- Insulates the cold bowl of a refrigerated centrifuge, so that cooling power isn't lost to the machine around it.
- Datum: on the axis, at the underside of the bowl's floor; z up.
- Bowl outside: radius 241.2, floor corner of radius 61, central hole of 170 mm, top flange at z 204. The motor passes the hole for service.
- Coil: 8 mm tube round the wall, mean radius 245.2, from z 63 to 197, at about −17 °C. Its tail drops at x −245.2, y 32, after a bend from the first turn at y 0.
- Capillary: 2.5 mm tube, upright at x −250.7, y 0.
- Guard ring: inside radius 255.65. Bowl, coil and insulation are lowered into it together.
- Probe nut under the floor at x 30, y −135, 13 mm across flats; a socket must reach it.
- Below the floor, 28 mm are free. Room at 23 °C; the rotor heats the bowl with 500 W.
- 200 a year.

The shape is a deep cup with a stepped wall. I foam it in one piece in a closed mould, since joints between cut sheets would let moist air reach the coil.

The ring fixes the outside at radius 255.45, with 0.2 mm of play. Beside the coil this leaves only 6 mm. With 0.035 W/m K over 0.21 m² that passes 1.2 W/K, so about 50 W at 40 K: a tenth of the rotor's heat, which I accept. Below the coil the wall steps inward against the bowl and is 14 mm thick. The floor has room, so it gets 24.

The inside only widens upward, so the mould's upper half draws straight out. The ways for the coil's tail and the capillary run upright for the same reason.

The foam alone would not keep moist air from the coil. Its rim ends 6 mm under the bowl's flange, so air would come up the 0.2 mm gap at the ring and over the rim; it would also come up the ways, where the tail has 0.3 mm of play all round and the capillary 0.45 mm. So I seal the jacket with neutral-curing silicone of the alkoxy type, which doesn't attack the copper; the oxime type can. As the jacket goes on, a bead round the central hole and one round the probe's hole join foam to bowl. Then, before the bowl goes into the ring, silicone fills the 6 mm over the rim, about 60 ml, wiped flush with the foam so that it passes the ring, and closes both ways at the floor's underside.

A 20 mm hole under the probe admits the socket. The central hole matches the bowl's 170, so the motor still passes.

The model, in FreeCAD:

```python
"""Jacket."""

import math

import FreeCAD as App
import Part
from FreeCAD import Vector

T1 = 1.52
T6 = 6.35
Z_DECK = 876
Z_UNDER_DECK = Z_DECK - T1
BOWL_R = 240
BOWL_T = 1.21
BOWL_CORNER = 60
BOWL_HOLE = 170
Z_BOWL = 670
GUARD_R = 262
PROBE_AT = (30, -135)
COIL_D = 7.94
Z_COIL = 736
COIL_R = BOWL_R + BOWL_T + COIL_D / 2 + 0.05
PIPE_BEND = 20
COIL_LEAD = 12
TAIL_AT = (-COIL_R, COIL_LEAD + PIPE_BEND)
JACKET_FLOOR = 24
CAPILLARY_AT = (-250.7, 0)
Z = Vector(0, 0, 1)


def block(x0, x1, y0, y1, z0, z1):
    return Part.makeBox(x1 - x0, y1 - y0, z1 - z0, Vector(x0, y0, z0))


def rod(point, d, length):
    return Part.makeCylinder(d / 2, length, Vector(*point), Z)


def outline(points):
    """A polygon; a third number rounds that corner."""
    corners = [Vector(p[0], 0, p[1]) for p in points]
    ends, arcs = [], []
    for i, p in enumerate(points):
        corner = corners[i]
        if len(p) == 2:
            ends.append((corner, corner))
            arcs.append(None)
            continue
        r = p[2]
        a = (corners[i - 1] - corner).normalize()
        b = (corners[(i + 1) % len(corners)] - corner).normalize()
        half = a.getAngle(b) / 2
        reach = r / math.tan(half)
        start, end = corner + a * reach, corner + b * reach
        middle = corner + (a + b).normalize() * (r / math.sin(half) - r)
        ends.append((start, end))
        arcs.append(Part.Arc(start, middle, end).toShape())
    edges = []
    for i, arc in enumerate(arcs):
        if arc:
            edges.append(arc)
        edges.append(Part.LineSegment(ends[i][1], ends[(i + 1) % len(ends)][0]).toShape())
    return Part.Face(Part.Wire(edges))


def turned(profile):
    """Revolves (radius, z) points about z."""
    return outline(profile).revolve(Vector(0, 0, 0), Z, 360)


BOWL_H = Z_UNDER_DECK - Z_BOWL
JACKET_IN, JACKET_OUT, JACKET_H = COIL_R + COIL_D / 2 + 0.2, GUARD_R - T6 - 0.2, BOWL_H - 6  # silicone fills the 6 over the rim
JACKET = [(BOWL_HOLE / 2, 0), (BOWL_R + BOWL_T, 0, BOWL_CORNER + BOWL_T), (BOWL_R + BOWL_T, BOWL_CORNER + 3), (JACKET_IN, BOWL_CORNER + 3), (JACKET_IN, JACKET_H), (JACKET_OUT, JACKET_H), (JACKET_OUT, -JACKET_FLOOR, 10), (BOWL_HOLE / 2, -JACKET_FLOOR)]


def coil_ways():
    """Room in the jacket for the coil's tail and for the capillary; silicone closes both at the floor's underside."""
    tail = rod((*TAIL_AT, -JACKET_FLOOR), COIL_D + 0.6, JACKET_FLOOR + JACKET_H)
    slot = block(TAIL_AT[0] - COIL_D / 2 - 0.3, TAIL_AT[0] + COIL_D / 2 + 0.3, CAPILLARY_AT[1], TAIL_AT[1], Z_COIL - Z_BOWL - PIPE_BEND - 2, JACKET_H)
    capillary = rod((*CAPILLARY_AT, -JACKET_FLOOR), 3.4, JACKET_FLOOR + JACKET_H)
    return tail.fuse(slot).fuse(capillary).removeSplitter()


part = turned(JACKET)
part = part.cut(coil_ways())
part = part.cut(rod((*PROBE_AT, -JACKET_FLOOR), 20, JACKET_FLOOR))  # room for a socket on the probe's nut

result = part.removeSplitter()
Part.show(result)
```
